Seven lamps on a board must show separately in seven slots of a polycarbonate service cover above. Heights are from the board's top; the first lamp is the origin.

- Lamps in a row at 0, 4.9, 8.4, 12, 15.6, 19.1 and 22.7 mm. Leave 1 mm of height for them.
- Slots at 0, 5.6, 9.7, 13.8, 17.9, 22 and 26.1 mm, each 2 mm wide at the cover's top (the first 2.8) and narrowing downward by 1° a side, running from 2 mm ahead of the row to 7 mm behind it.
- Cover: inner face at 17.4 mm, outer at 19.4 mm, sloping down at about 46° from 3.5 mm behind the row.
- The lamps shine through a deck window 5.6 mm wide, from 2.5 mm ahead of the row. The deck's top is at 10.6 mm.
- A foam ring on the deck, 25.8 × 34.8 mm, must be pressed to 2.1 mm. It reaches from 20.5 mm ahead of the row to 5.3 mm behind, and sideways from −5 to 29.8 mm.

The guide stays in the cover when that is lifted off. 5,000 a year.

Lamp row and slot row differ by 3.4 mm in length, so straight pipes won't do. Seven pipes, 1.7 mm wide, fan out from lamp to slot. Air gaps between them limit stray light; a comb slide in the mould forms these gaps. The tips end 1.4 mm above the board.

The material is clear polycarbonate, moulded in a polished tool. Being the same plastic as the cover, it can be welded to it ultrasonically, through two ribs that reach the cover's inner face. On flat tops 1.2 mm wide the weld wouldn't start evenly, so each rib has a ridge along its top, 0.5 mm high with a 60° point, which melts as the guide sinks home. The model shows the ridges as moulded, so in the assembly they reach 0.5 mm into the cover.

A plate 1.3 mm thick joins the pipes. Its underside lies at 12.7 mm, which squeezes the foam to 2.1 mm, and at 26.2 × 35.2 mm it covers the whole ring. One part thus guides the light and closes the seal.

Above the plate, a fin fills each slot. Fin and slot taper opposite ways, so the play a side falls from 0.32 mm at the cover's top to 0.14 mm at the slot's low rear end. Fins 0.2 mm wider and longer would leave only 0.04 mm there, which moulded parts don't hold over a row of 26 mm. The fins follow the cover's slope, so they end level with it.

The model, in FreeCAD:

```python
"""Light guide. A pipe of its own leads from each lamp to the fin that fills its slot; the thin plate that carries them presses the foam ring on the deck.

The origin is the whole product's: the first lamp stands at x = 283.5, y = -25 on the board's top, z = 105.6. The row runs toward -y, and +x is behind it."""

import math
import FreeCAD as App
import Part
from FreeCAD import Vector

NEAR = -64
REAR = 305
PORT_Y = -16.5
SERVICE_TOP = 125
SERVICE_WALL = 2
SERVICE_SLOPE = [(287, SERVICE_TOP), (304.5, 107)]
LAMP_Y, LAMP_X, LAMP_W = [-25] + [-30.6 - 4.1 * k for k in range(6)], (281.5, 290.5), 2
DECK_Z = 116.2
PIPE_X = (282.2, 284.8)
PIPE_W = 1.7
PIPE_TIP = 107
LED_Y = [round(LAMP_Y[0] + 0.87 * (y - LAMP_Y[0]), 1) for y in LAMP_Y]  # the board is narrower than the row of slots, so the light pipes fan out
SERVICE_SEAL = (266, 285.8, -51.8, -23)
SEAL_W = 3
FOAM_GAP = 2.1
GUIDE_Z = DECK_Z + FOAM_GAP


def frame(z, inset, u0, u1, v0, v1, radius=0, grow=0):
    """A rectangle at height z, with rounded corners if a radius is given."""
    grow -= inset
    u0, u1, v0, v1 = u0 - grow, u1 + grow, v0 - grow, v1 + grow
    if not radius:
        return Part.makePolygon([Vector(u0, v0, z), Vector(u1, v0, z), Vector(u1, v1, z), Vector(u0, v1, z), Vector(u0, v0, z)])
    r = radius - inset
    c = r * (1 - math.sqrt(0.5))
    return Part.Wire([
        Part.LineSegment(Vector(u0 + r, v0, z), Vector(u1 - r, v0, z)).toShape(),
        Part.Arc(Vector(u1 - r, v0, z), Vector(u1 - c, v0 + c, z), Vector(u1, v0 + r, z)).toShape(),
        Part.LineSegment(Vector(u1, v0 + r, z), Vector(u1, v1 - r, z)).toShape(),
        Part.Arc(Vector(u1, v1 - r, z), Vector(u1 - c, v1 - c, z), Vector(u1 - r, v1, z)).toShape(),
        Part.LineSegment(Vector(u1 - r, v1, z), Vector(u0 + r, v1, z)).toShape(),
        Part.Arc(Vector(u0 + r, v1, z), Vector(u0 + c, v1 - c, z), Vector(u0, v1 - r, z)).toShape(),
        Part.LineSegment(Vector(u0, v1 - r, z), Vector(u0, v0 + r, z)).toShape(),
        Part.Arc(Vector(u0, v0 + r, z), Vector(u0 + c, v0 + c, z), Vector(u0 + r, v0, z)).toShape(),
    ])


def slot(z, inset, x0, x1, y, width):
    """A slot along x at height z; x0 and x1 are the centres of its round ends."""
    r = width / 2 - inset
    return Part.Wire([
        Part.LineSegment(Vector(x0, y - r, z), Vector(x1, y - r, z)).toShape(),
        Part.Arc(Vector(x1, y - r, z), Vector(x1 + r, y, z), Vector(x1, y + r, z)).toShape(),
        Part.LineSegment(Vector(x1, y + r, z), Vector(x0, y + r, z)).toShape(),
        Part.Arc(Vector(x0, y + r, z), Vector(x0 - r, y, z), Vector(x0, y - r, z)).toShape(),
    ])


def pipe(x, inset, lamp, fin):
    """A light pipe's outline across x, from its lamp up to its fin."""
    z0, z1 = PIPE_TIP, GUIDE_Z + 0.3
    lean = (fin - lamp) / (z1 - z0)
    half = PIPE_W / 2 - inset * math.hypot(1, lean)
    low, high = lamp + lean * inset, fin - lean * inset
    return Part.makePolygon([
        Vector(x, low - half, z0 + inset),
        Vector(x, low + half, z0 + inset),
        Vector(x, high + half, z1 - inset),
        Vector(x, high - half, z1 - inset),
        Vector(x, low - half, z0 + inset),
    ])


def prism(start, end, taper, profile, *sizes):
    """The profile carried from start to end, narrowing by the draft angle."""
    inset = (end - start) * math.tan(math.radians(taper))
    return Part.makeLoft([profile(start, 0, *sizes), profile(end, inset, *sizes)], True, True)


def block(points, y0, y1):
    """An outline in x and z, extruded from y0 to y1."""
    corners = [Vector(x, y0, z) for x, z in points]
    return Part.Face(Part.makePolygon(corners + corners[:1])).extrude(Vector(0, y1 - y0, 0))


def slope_line(z):
    """x of the service cover's rear slope at that height."""
    (x0, z0), (x1, z1) = SERVICE_SLOPE
    return x0 + (x1 - x0) * (z0 - z) / (z0 - z1)


def behind_slope():
    return block([(slope_line(130), 130), (slope_line(104.2), 104.2), (REAR + 20, 104.2), (REAR + 20, 130)], NEAR - 5, PORT_Y)


def lamp_slots(play=0):
    """The fins that fill the lamps' slots, up to the top of the cover."""
    return [
        prism(GUIDE_Z, SERVICE_TOP, 0.6, slot, LAMP_X[0] + 1, LAMP_X[1] - 1, y, LAMP_W + 0.8 * (y == LAMP_Y[0]) - play)
        for y in LAMP_Y
    ]


def before_pipes():
    """All that lies ahead of the pipes' drafted front faces."""
    x, lean = PIPE_X[0] + 0.05, math.tan(math.radians(1))
    return block([(x - 60, GUIDE_Z - 40), (x + 40 * lean, GUIDE_Z - 40), (x - lean, GUIDE_Z + 1), (x - 60, GUIDE_Z + 1)], NEAR - 20, 10)


plate_top = GUIDE_Z + 1.3
front, rear = before_pipes(), behind_slope()
pipes = [prism(*PIPE_X, 1, pipe, lamp, fin).cut(front) for lamp, fin in zip(LED_Y, LAMP_Y)]
fins = [fin.cut(rear) for fin in lamp_slots(0.5)]
plate = prism(GUIDE_Z, plate_top, 1, frame, *SERVICE_SEAL, 2, SEAL_W + 0.2)
part = plate.multiFuse(fins + pipes).removeSplitter()

for x in (SERVICE_SEAL[0] - 2, LAMP_X[0] - 3):  # the ribs that are welded to the cover
    rib = prism(GUIDE_Z, SERVICE_TOP - SERVICE_WALL, 1, frame, x, x + 1.4, *SERVICE_SEAL[2:])
    part = part.fuse(rib).removeSplitter()
    foot = [e for e in part.Edges if x <= e.CenterOfMass.x <= x + 1.4 and abs(e.CenterOfMass.z - plate_top) < 0.1]
    part = part.makeFillet(0.6, foot)
    # a pointed ridge starts the weld, and melts as the guide sinks home
    ridge = prism(SERVICE_TOP - SERVICE_WALL, SERVICE_TOP - SERVICE_WALL + 0.5, 30, frame, x, x + 1.4, *SERVICE_SEAL[2:], 0, -0.4)
    part = part.fuse(ridge).removeSplitter()

result = part
Part.show(result)
```
